This half closes a toy puppy's gearbox on the middle plane; positions are (aft, up) from the crankshaft's axis, in mm. It carries an acetal crank journal of 7 mm at (0, 0), between 14.3 and 21 left; 2 mm gear shafts, ending 21 left, at (18.4, 0), (26.4, 9) and (37.8, 12.5); 3 mm leg rods at (±38, 0); and half of an upright 12 mm neck journal at 49 ahead, 17.2 to 21.1 up. A 20 × 15 mm motor sits at (48.7, 7.4), turned 65°, its face 7 left. Gears reach 16.5 left; cranks and levers turn outside from 21.1, and aft of the crank a link passes at 24 left. Four 2.6 mm screws join the halves at (−62.5, −2), (−33, 21.5), (19, 23.7) and (48, −14.5), and two feet stand at (±48.5, −11.5), 24.5 left. A forced leg loads the crank journal with 63 N. Greased; 100,000 a year.

All shafts must keep their distances, so one moulding holds every left-hand bearing. PA6 lets the steel shafts and acetal journals run directly in it, which saves separate bushes.

The half is a tray 18 mm deep inside, which clears the gears by 1.5 mm, with a 1.5 mm wall. The wall alone is too short for a bearing, so bosses lengthen it. The crank's bearing runs from 14.35 to 21 mm: 63 N on 7 × 6.65 mm is 1.4 MPa. The gear shafts end in blind bosses, 5 mm wide and out to 22.4 mm, which keep them in and stay under the links.

Posts hold the motor's face and sides, and one more under its flat keeps the pinion in mesh. The upper edge carries half a collar for the neck journal. The screw ears have 2.9 mm clear holes, and two of them also have 4.5 mm sockets that locate the halves. The feet have open slots, so they need no side core in the mould.

The part in CadQuery (millimetres):

```python
"""Left gearbox half. x runs aft from the crankshaft's axis, y up from the floor, 82 mm below that axis, and z to the left from the middle plane."""

from math import cos, radians, sin, tan
import cadquery as cq

DRAFT = 0.6  # degrees
CLEAR_D = 2.9
SLIP = 0.15
RUN = 0.2
NECK_Y = -49
LEG_Y = 38
AXIS_Z = 82
STAGES = ((0.8, 12, 34, 0), (0.6, 10, 30, 48.5), (0.6, 10, 30, 17), (0.6, 8, 32, -25))  # module, pinion, wheel, direction from wheel to pinion
SHAFT = (2, 42)
ROD = (3, 72)
BOX_HALF, BOX_WALL, BOX_BOSS_Z = 18, 1.5, 21
BOX_OUTLINE = ((-60, 70), (-17, 70), (-8, 65.9), (8, 65.9), (17, 70), (61, 70), (61, 101), (44, 107.5), (30, 107.5), (14, 101), (-60, 101))
BOX_SCREWS = ((-62.5, 80), (-33, 103.5), (19, 105.7), (48, 67.5))
BOX_FEET, BOX_FOOT_Z, BOX_FOOT_THICK = [(24.5, t * 48.5) for t in (1, -1)], 70.5, 2
MOTOR_Z, MOTOR_SIZE = 7, (20, 15, 25)
JOURNAL_D = 7
JOURNAL_Z = 14.3
ROCKER_D, ROCKER_Z = 12, (95.5, 99.2, 103.2)  # neck journal: diameter, and heights of the arm under it, of its foot and of the seat just over it


def gear_train():
    """Centre of each arbor, from the output gear to the motor."""
    arbors = [(0, AXIS_Z)]
    for module, pinion, wheel, way in STAGES:
        x, y = arbors[-1]
        r = module * (pinion + wheel) / 2
        arbors.append((x + r * cos(radians(way)), y + r * sin(radians(way))))
    return arbors


ARBORS = gear_train()
CRANK_AT, MOTOR_AT = ARBORS[0], ARBORS[-1]
MOTOR_TURN = STAGES[-1][3] + 90  # a flat of the can faces the first gear
RODS_AT = [(s * LEG_Y, AXIS_Z) for s in (-1, 1)]


def boss(tip, way, d, length):
    """A boss that is d across at its tip and widens toward its root."""
    return cq.Solid.makeCone(d / 2, d / 2 + length * tan(radians(DRAFT)), length, cq.Vector(0, 0, tip), cq.Vector(0, 0, way))


def turned(profile):
    """A round body from its (radius, height) points."""
    return cq.Workplane("XZ").polyline(profile).close().revolve(360, (0, 0, 0), (0, 1, 0))


def bore(mouth, d, depth, lead=0.3):
    """A hole with a lead-in."""
    return turned([(0, mouth), (d / 2 + lead, mouth), (d / 2, mouth + lead), (d / 2, mouth + depth), (0, mouth + depth)])


def through_bore(d, low, high, lead=0.2):
    return turned([(0, low), (d / 2 + lead, low), (d / 2, low + lead), (d / 2, high - lead), (d / 2 + lead, high), (0, high)])


def rib(x, y, tip, root):
    """A rib between pairs of limits; it widens by the draft toward its root."""
    width, depth = abs(x[1] - x[0]), abs(y[1] - y[0])
    flare = 2 * abs(root - tip) * tan(radians(DRAFT))
    return (
        cq.Workplane("XY", origin=(sum(x) / 2, sum(y) / 2, tip))
        .rect(width, depth)
        .workplane(offset=root - tip)
        .rect(width + flare, depth + flare)
        .loft(ruled=True)
    )


def about(middle, size):
    return middle - size / 2, middle + size / 2


def each_at(points, body):
    return cq.Workplane("XY").pushPoints(points).eachpoint(body)


EAR_THICK, FOOT_RISE, ARBOR_BOSS_Z = 2.6, 0.05, SHAFT[1] / 2 + 1.4


def gearbox_half():
    """A tray with the bearings, the neck's collar, the ears for the screws and two feet."""
    outside = BOX_HALF + BOX_WALL
    outline = cq.Wire.makePolygon([cq.Vector(x, y, 0) for x, y in BOX_OUTLINE], close=True)
    outline = outline.fillet2D(4, outline.Vertices())
    half = cq.Workplane("XY").add(outline).toPending().extrude(outside, taper=DRAFT)

    collar_r = ROCKER_D / 2 + 2
    collar = (
        cq.Workplane("XZ", origin=(NECK_Y, ROCKER_Z[1] + 1, 0))
        .moveTo(-collar_r, 0)
        .threePointArc((0, collar_r), (collar_r, 0))
        .close()
        .extrude(-(ROCKER_Z[2] - ROCKER_Z[1] - 1.1))
    )
    half = half.union(collar).union(each_at(BOX_SCREWS, boss(EAR_THICK, -1, 8.4, EAR_THICK)))
    half = half.cut(cq.Workplane("XY").add(outline).toPending().offset2D(-BOX_WALL).extrude(BOX_HALF, taper=DRAFT))

    half = (
        half.union(each_at([CRANK_AT], boss(BOX_BOSS_Z, -1, JOURNAL_D + 4, 2)))
        .union(each_at(RODS_AT, boss(BOX_BOSS_Z, -1, 7, 2)))
        .union(each_at(ARBORS[1:4], boss(ARBOR_BOSS_Z, -1, 5, 3.5)))
        .cut(each_at(ARBORS[1:4], bore(BOX_HALF, SHAFT[0] + SLIP, SHAFT[1] / 2 + 0.15 - BOX_HALF)))
        .cut(each_at(RODS_AT, through_bore(ROD[0] + SLIP, BOX_HALF, BOX_BOSS_Z)))
        .cut(cq.Workplane("XZ", origin=(NECK_Y, ROCKER_Z[1] - 1, 0)).circle(ROCKER_D / 2 + 0.1).extrude(-8))
    )

    for x, y in BOX_FEET:
        foot_y = BOX_FOOT_Z + FOOT_RISE
        half = half.union(rib(about(y, 8), (foot_y, foot_y + BOX_FOOT_THICK), x + 3.5, outside - 0.5))
        # slot for the screw, open at the foot's tip
        slot = cq.Workplane("XZ", origin=(y, BOX_FOOT_Z + 3, x + 3)).slot2D(6 + CLEAR_D, CLEAR_D, 90).extrude(4)
        half = half.cut(slot)
    return half


bearing_z = JOURNAL_Z + 0.05
half = (
    gearbox_half()
    .union(each_at([CRANK_AT], boss(bearing_z, 1, JOURNAL_D + 4, 4)))
    .cut(each_at([CRANK_AT], through_bore(JOURNAL_D + SLIP, bearing_z, BOX_BOSS_Z)))
)

posts = rib(about(0, 2), (-12.6, -MOTOR_SIZE[1] / 2 - 0.1), MOTOR_Z - 4, BOX_HALF + 0.5)  # keeps the pinion in mesh
for s in (1, -1):  # posts that hold the motor's face and sides
    posts = posts.union(rib((s * 7.5, s * 11.5), about(0, 2), MOTOR_Z + RUN, BOX_HALF + 0.5))
    posts = posts.union(rib((s * (MOTOR_SIZE[0] / 2 + 0.1), s * 11.4), about(0, 1.8), MOTOR_Z - 4, MOTOR_Z + RUN))
half = half.union(posts.rotate((0, 0, 0), (0, 0, 1), MOTOR_TURN).translate((*MOTOR_AT, 0)))

half = half.cut(cq.Workplane("XY").pushPoints(BOX_SCREWS).circle(CLEAR_D / 2).extrude(4))
half = half.cut(each_at(BOX_SCREWS[::3], bore(0, 4.5, 1)))

result = half
```
